- Carries a robot's wrist and houses the motor that tilts it.
- Datum: roll axis along y, elbow pivot at y 0, −y to the wrist; x along the wrist axis, mm.
- Roll reducer, y −86: Ø64 pilot, twelve M3 on Ø84.
- Wrist axis, y −290. Its reducer seats at x −57: Ø63 body, eight M4 on Ø71, flange outside.
- The wrist fills x −45.5 to 50, sweeps a 90 radius and goes in sideways.
- Motor: 40 square, 95 long, inward from x −57 at y −160; plate screws M4 on 36 (y) × 58. A belt runs outside to the wrist reducer.
- Opposite fork arm, x 51: M5 at y −177 and −105, z ±36; Ø4 dowels at (−166, 39), (−116, −39).
- Belt cover, x −69, M3 at (y, z): (−335.5, 0), (−266, ±46.5), (−183, ±48.5), (−91.5, ±43).
- Wiring comes in through the roll reducer, passes the motor and leaves by the side at x 51, where the motor's sockets are reached too.
- Zero marks, 28 × 6: on top at z 61, y −91, long way along x; on the round end at y −343, x −52, long way along z.
- Root: 60 N m bending, 43 N m twist.
- 1,000 a year.

The wrist has to go in sideways, so this piece forms only one arm of the fork and the root. The right side ends in a flat face at x 51, where the other arm bolts on.

I cast it in A356 in a permanent mould, with sand cores for the motor's room and the fork. The mould parts near the middle of the width, and the sides taper 1° from there.

Seen from the side it has a round end of 51 mm radius about the wrist axis and grows to 112 mm high at the root, where bending is greatest. Walls round the motor are nominally 5 mm. The wall under the wrist reducer is 10 mm, so its M4 screws find full thread.

The wrist reducer's flange and the motor's plate lie in a recess 12 mm deep, inside a 10 mm rim that takes the cover's screws. The belt runs 3 mm outside the rim, at x −72 to −81, under the cover. A 48 × 44 window lets the motor in. The fork's root stands 100 mm from the wrist axis, 10 clear of the wrist's sweep.

CAD program (build123d, mm):

```python
"""Forearm. J4 is the roll axis, and J5 the wrist axis."""

import functools
import math
from collections import namedtuple
from build123d import *

FOREARM = 290
DRAFT = 1
LEAD_IN = 0.5
FIT = 0.02
PITCH = {3: 0.5, 4: 0.7, 5: 0.8, 6: 1, 8: 1.25, 10: 1.5, 12: 1.75}
FORE_ROOT, FORE_ROOT_HALF, FORE_R, FORE_SIDE, FORK_LEFT, FORK_RIGHT, FORK_ROOT, FORE_WALL = -86, 56, 51, 69, -47, 51, -190, 5
FORE_PARTING = -9
Motor = namedtuple("Motor", "frame pilot circle bolt journal shaft reach seat key centre_bolt body brake encoder rear_sockets", defaults=(False,))
MOTOR_100 = Motor(40, 30, 46, 4, 10, 8, 25, 12, 3, 3, 47, 0, 22)
MOTOR_100B = MOTOR_100._replace(brake=26)
MOTOR_100R = MOTOR_100B._replace(rear_sockets=True)
Cup = namedtuple("Cup", "case flange body length pilot circle bolts bolt output out_circle out_bolts out_bolt gear")
CUP_17 = Cup(79, 7, 63, 28, 48, 71, 8, 4, 38, 27, 6, 5, 43)
Hollow = namedtuple("Hollow", "case flange body length pilot circle body_circle bolts bolt gear journal shaft bore shaft_from shaft_to")
HOLLOW_20 = Hollow(90, 17, 70, 37, 64, 84, 62, 12, 3, 51, 30, 30, 21, 0, 47.5)
J5_SEAT = -57
Stage = namedtuple("Stage", "motor small large centres belt_at plate_at plate slack")
J5_STAGE = Stage(MOTOR_100R, 20, 20, 130, 15, 0, 4, 4)


def right(x, y=0, z=0):
    return Plane((x, y, z), x_dir=(0, 1, 0), z_dir=(1, 0, 0))


def left(x, y=0, z=0):
    return Plane((x, y, z), x_dir=(0, -1, 0), z_dir=(-1, 0, 0))


def front(y, x=0, z=0):
    return Plane((x, y, z), x_dir=(1, 0, 0), z_dir=(0, -1, 0))


def back(y, x=0, z=0):
    return Plane((x, y, z), x_dir=(-1, 0, 0), z_dir=(0, 1, 0))


def top(z, x=0, y=0):
    return Plane((x, y, z), x_dir=(1, 0, 0), z_dir=(0, 0, 1))


def polar(r, angle):
    return r * math.cos(math.radians(angle)), r * math.sin(math.radians(angle))


def circle_of(count, diameter):
    """Evenly spaced points that straddle the axes."""
    return [polar(diameter / 2, (k + 0.5) * 360 / count) for k in range(count)]


def grid(us, vs):
    return [(u, v) for u in us for v in vs]


def lean(height, angle=DRAFT):
    return height * math.tan(math.radians(angle))


def oblong(u0, u1, v0, v1, r=0):
    with BuildSketch() as sketch:
        with Locations(((u0 + u1) / 2, (v0 + v1) / 2)):
            Rectangle(abs(u1 - u0), abs(v1 - v0))
        if r:
            fillet(sketch.vertices(), r)
    return sketch.sketch


def disc(d, *points):
    with BuildSketch() as sketch:
        with Locations(*(points or [(0, 0)])):
            Circle(d / 2)
    return sketch.sketch


def outline(*corners):
    """A polygon; a corner with a third number is rounded to that radius."""
    points = [c[:2] for c in corners]
    clockwise = sum(a[0] * b[1] - b[0] * a[1] for a, b in zip(points, points[1:] + points[:1])) < 0
    with BuildSketch() as sketch:
        Polygon(*(points[::-1] if clockwise else points), align=None)
        for u, v, r in (c for c in corners if len(c) == 3):
            fillet(sketch.vertices().sort_by_distance((u, v, 0))[0], r)
    return sketch.sketch


def nose(r, length, half, at=0, corner=0):
    """A round end about u = at, whose tangents run to a square end, length further along u."""
    u, v = polar(r, math.degrees(math.atan2(half, length) + math.acos(r / math.hypot(length, half))))
    with BuildSketch() as sketch:
        with BuildLine():
            ThreePointArc((at + u, v), (at - r, 0), (at + u, -v))
            Polyline((at + u, -v), (at + length, -half), (at + length, half), (at + u, v))
        make_face()
        if corner:
            fillet(sketch.vertices().group_by(Axis.X)[-1], corner)
    return sketch.sketch


def pad(plane, sketch, height, mode=Mode.ADD):
    """Extrudes a sketch from a plane, outward if height is positive."""
    return extrude(plane * sketch, abs(height), dir=plane.z_dir * math.copysign(1, height), mode=mode)


def cut(plane, sketch, depth):
    return pad(plane, sketch, -depth, Mode.SUBTRACT)


def drafted(plane, sketch, height, edge=0, angle=DRAFT):
    """A solid that narrows from the plane by the draft, with its far edge rounded."""
    way = plane.z_dir * math.copysign(1, height)
    with BuildPart() as part:
        pad(plane, sketch, height)
        draft([f for f in part.faces() if abs(f.normal_at().dot(way)) < 0.5], Plane(plane.origin, z_dir=way), angle)
        if edge:
            fillet(part.faces().sort_by(Axis(plane.origin, way))[-1].edges(), edge)
    return part.part


Holes = namedtuple("Holes", "plane points d depth tap thread bore sunk cone ream", defaults=(0, 0, 0, 0, 0, False))
Seat = namedtuple("Seat", "plane d depth lead", defaults=(LEAD_IN,))


def tapped(plane, points, size, length, through=False):
    depth = length if through else length + 3 * PITCH[size]
    return Holes(plane, points, size - PITCH[size], depth, size, length)


def reamed(plane, points, d, depth):
    return Holes(plane, points, d, depth, ream=True)


def machine(features):
    """Cuts holes, and round seats with their lead-in, down from their planes."""
    for f in features:
        if isinstance(f, Seat):
            r, points = f.d / 2, [(0, 0)]
            side = [(r + f.lead, 0), (r, -f.lead), (r, -f.depth)] if f.lead else [(r, 0), (r, -f.depth)]
        else:
            r, points = (f.tap or f.d) / 2, f.points
            side = [(f.cone / 2, 0), (r, r - f.cone / 2)] if f.cone else [(f.bore / 2, 0), (f.bore / 2, -f.sunk), (r, -f.sunk)] if f.bore else [(r, 0)]
            side += [(r, -f.thread), (f.d / 2, -f.thread), (f.d / 2, -f.depth)] if 0 < f.thread < f.depth else [(r, -f.depth)]
        tool = Solid.revolve((Plane.XZ * outline((0, 0), *side, (0, -f.depth))).face(), 360, Axis.Z)
        add([f.plane.location * Pos(u, v) * tool for u, v in points], mode=Mode.SUBTRACT)


def forearm_side(inset=0, corner=3, stock=0):
    return nose(FORE_R - inset, FOREARM + FORE_ROOT - max(inset, 0) + stock, FORE_ROOT_HALF - inset, -FOREARM, corner)


@functools.cache
def forearm_body(stock=0):
    parting, swell = right(FORE_PARTING), lean(FORK_RIGHT - FORE_PARTING)
    with BuildPart() as part:
        add(drafted(parting, forearm_side(-swell, 0, 4), FORK_RIGHT + stock - FORE_PARTING))
        add(drafted(parting, forearm_side(-swell, 0, 4), -FORE_SIDE - stock - FORE_PARTING))
        add(drafted(top(FORE_ROOT_HALF - 2), oblong(-18, 18, FORE_ROOT - 12, FORE_ROOT + 2.5, 2), 7, 1, 5))  # pad for the J4 zero mark
        add(drafted(front(-FOREARM - FORE_R + 5), oblong(-58, FORK_LEFT + 5, -17, 17, 2), 7, 1, 5))  # pad for the J5 zero mark
        cut(top(80), outline((FORK_LEFT, -360), (FORK_LEFT, FORK_ROOT, 14), (80, FORK_ROOT), (80, -360)), 160)
        if not stock:
            pad(back(FORE_ROOT), oblong(-90, 90, -90, 90), 10, Mode.SUBTRACT)
    return part.part


DOWEL_IN = 8
FORE_COVER_SCREWS = [(-FOREARM - 45.5, 0), *grid([-266], (-46.5, 46.5)), *grid([-183], (-48.5, 48.5)), *grid([FORE_ROOT - 5.5], (-43, 43))]
CHEEK_SCREWS, CHEEK_DOWELS = grid((-177, -105), (-36, 36)), [(-166, 39), (-116, -39)]
FORE_RIM, J5_MOTOR_AT = 10, J5_STAGE.centres - FOREARM
FORE_POCKET = forearm_side(FORE_RIM, 8.5)
J5_PLATE_SCREWS = grid((-18, 18), (-29, 29))
FOREARM_CUTS = dict(
    pilot=Seat(back(FORE_ROOT), HOLLOW_20.pilot, 11),
    output=tapped(back(FORE_ROOT), circle_of(HOLLOW_20.bolts, HOLLOW_20.circle), HOLLOW_20.bolt, 9),
    reducer=Seat(left(J5_SEAT, -FOREARM), CUP_17.body, FORK_LEFT - J5_SEAT + 1),
    case=tapped(left(J5_SEAT, -FOREARM), circle_of(CUP_17.bolts, CUP_17.circle), CUP_17.bolt, FORK_LEFT - J5_SEAT, True),
    motor=tapped(left(J5_SEAT, J5_MOTOR_AT), J5_PLATE_SCREWS, 4, FORK_LEFT - J5_SEAT, True),
    cover=tapped(left(-FORE_SIDE), [(-y, z) for y, z in FORE_COVER_SCREWS], 3, 7.5),
    cheek=tapped(right(FORK_RIGHT), CHEEK_SCREWS, 5, 12.5),
    dowels=reamed(right(FORK_RIGHT), CHEEK_DOWELS, 4 - FIT, DOWEL_IN),
)


@functools.cache
def forearm_room():
    """The J5 motor's box, its window, and the cored opening of J4"""
    y0, y1, half = FORK_ROOT + FORE_WALL, FORE_ROOT - 10, FORE_ROOT_HALF - FORE_WALL
    upper = [(y1, 29, 3), (-112, 29, 5), (-122, 36, 5), (-122, half - 0.8, 3), (-160, half - 1.8, 3), (-160, 36, 5), (-170, 29, 5), (y0, 29, 3)]
    with BuildPart() as part:
        pad(right(FORK_LEFT), outline((y0, 2.4 - half), (y1, -half), (y1, half), (y0, half - 2.4)), 76)
        fillet(part.edges(), 4)
        pad(right(20), outline(*upper, *((y, -z, r) for y, z, r in upper[::-1])), 40)
        pad(right(J5_SEAT - 6, J5_MOTOR_AT), oblong(-24, 24, -22, 22, 4), 20)
        pad(back(y1 - 3), disc(HOLLOW_20.pilot - 5), 22)
    return part.part


with BuildPart() as part:
    add(forearm_body())
    add(forearm_room(), mode=Mode.SUBTRACT)
    cut(right(J5_SEAT), FORE_POCKET, 20)
    machine(FOREARM_CUTS.values())

result = part.part
```
